A brake push rod is built from a 22 mm aluminium tube and a load cell, and this part joins them end to end. The tube's end is cut square and threaded M20 × 1 inside, 15 mm deep; the load cell's M10 stud reaches 10 mm past that end, on the same axis, and is locked by a nut outside. The rod pushes with up to 750 N, in a car's cabin among the driver's shoes, and nothing may stand out beyond the tube; 60 are needed each year.

The push should go straight into the tube's end, not through its thin-walled thread. So the plug has a flange 2 mm thick and as wide as the tube, which bears on the end face. Inside the chamfers that face is 46 mm², so 750 N gives 16 MPa.

Behind the flange, 13 mm of the plug goes into the tube. The first 2 mm are relieved to 18.5 mm, so that the thread doesn't keep the flange off its seat. The other 11 mm carry the M20 × 1 thread, which only holds the joint together.

The M10 thread runs right through all 15 mm. The stud fills 12 mm of it, 1.2 times its diameter, and can't bottom.

It is turned, threaded and tapped from 6061-T6 bar, then faced on the back and anodised.

The model, in CadQuery:

```python
"""Sleeve plug. Closes the rear sleeve and takes the load cell's stud."""

import cadquery as cq

SLEEVE_D = 22
CELL_THREAD = 10
SLEEVE_THREAD, SLEEVE_PLUG_L, SLEEVE_PLUG_T = 20, 13, 2


def sleeve_end(bore, proud, inside):
    """Screws into a sleeve; z = 0 lies on the sleeve."""
    return (
        cq.Workplane("XZ")
        .polyline([
            (bore / 2, -proud),
            (SLEEVE_D / 2 - 0.7, -proud),
            (SLEEVE_D / 2, -proud + 0.7),
            (SLEEVE_D / 2, -0.3),
            (SLEEVE_D / 2 - 0.3, 0),
            ((SLEEVE_THREAD - 1.5) / 2, 0),
            ((SLEEVE_THREAD - 1.5) / 2, 2),
            (SLEEVE_THREAD / 2, 2),
            (SLEEVE_THREAD / 2, inside - 0.7),
            (SLEEVE_THREAD / 2 - 0.7, inside),
            (bore / 2, inside),
        ])
        .close()
        .revolve(360, (0, 0, 0), (0, 1, 0))
    )


result = sleeve_end(CELL_THREAD, SLEEVE_PLUG_T, SLEEVE_PLUG_L)
```
